Two of these, 38 mm apart, tie the outside half of a door lockset to the inside half through doors 35 to 45 mm thick, which the screws may squeeze by 3 mm; that makes 400,000 a year. Depths are from the door's outside face, inward positive: the post is anchored in a plate and casting that lie from -2 to -6.2 mm with 4.5 mm holes, and crosses a latch with 7.3 mm holes. An M4 screw comes from the inside, its tip at 16.2 mm in a 35 mm door and 26.2 mm in a 45 mm one, and the inside half's plate lies 2 mm beyond the door's inner face and must never press on the post. Each screw normally pulls 1.5 kN, or 2.5 kN if overdriven.

The post must never bottom, or the screws would clamp it and not the door. A 35 mm door squeezed by 3 mm brings the inside plate to 34 mm, so the post ends there, where the two only just touch.

The M4 thread runs 22 mm deep from that end. In the squeezed door the screw's tip reaches 13.2 mm, still inside the thread. In a 45 mm door 7.8 mm of thread remains engaged, nearly two diameters.

I head it from C10C wire, drill, tap and zinc plate it. This steel stays soft enough to rivet. The 4.2 mm stem passes plate and casting and is spread to a 6.6 mm head, 1.2 mm high. At 1.5 kN the stem sees 108 MPa, and at 2.5 kN 180 MPa. The body is 7 mm across, which leaves 0.15 mm a side in the latch and a shoulder against the plate.

The part in CadQuery (millimetres):

```python
"""Post. z = 0 is the door's outside face and z runs outward, so a depth of 34 mm is z = -34."""

import cadquery as cq

DOOR = 35
CLAMP = 3  # the screws can draw the two halves this much closer than the thinnest door
PLAY = 0.15
LINER_T = 1.2
FIELD_Z = 2
POST_D = 7
TAP_DEPTH = 22
SCREW_HOLE = 4.5
FLANGE_T = 3
HUB_Z = FIELD_Z + LINER_T
FLANGE_Z = HUB_Z + FLANGE_T

POST_END, POST_STEM = CLAMP - DOOR - FIELD_Z, SCREW_HOLE / 2 - PLAY

deep = POST_END + TAP_DEPTH

post = (
    cq.Workplane("XZ")
    .moveTo(0, POST_END)
    .lineTo(POST_D / 2 - 0.4, POST_END)
    .lineTo(POST_D / 2, POST_END + 0.4)
    .lineTo(POST_D / 2, FIELD_Z)
    .lineTo(POST_STEM, FIELD_Z)
    .lineTo(POST_STEM, FLANGE_Z)
    .lineTo(3.3, FLANGE_Z)
    .lineTo(3.3, FLANGE_Z + 1.2 - 0.6)
    .tangentArcPoint((-0.6, 0.6))
    .lineTo(0, FLANGE_Z + 1.2)
    .close()
    .revolve(360, (0, 0, 0), (0, 1, 0))
)

# M4
tapping = (
    cq.Workplane("XZ")
    .polyline([(0, POST_END), (2, POST_END), (2, deep), (1.65, deep), (1.65, deep + 2.5), (0, deep + 3.5)])
    .close()
    .revolve(360, (0, 0, 0), (0, 1, 0))
)

result = post.cut(tapping)
```
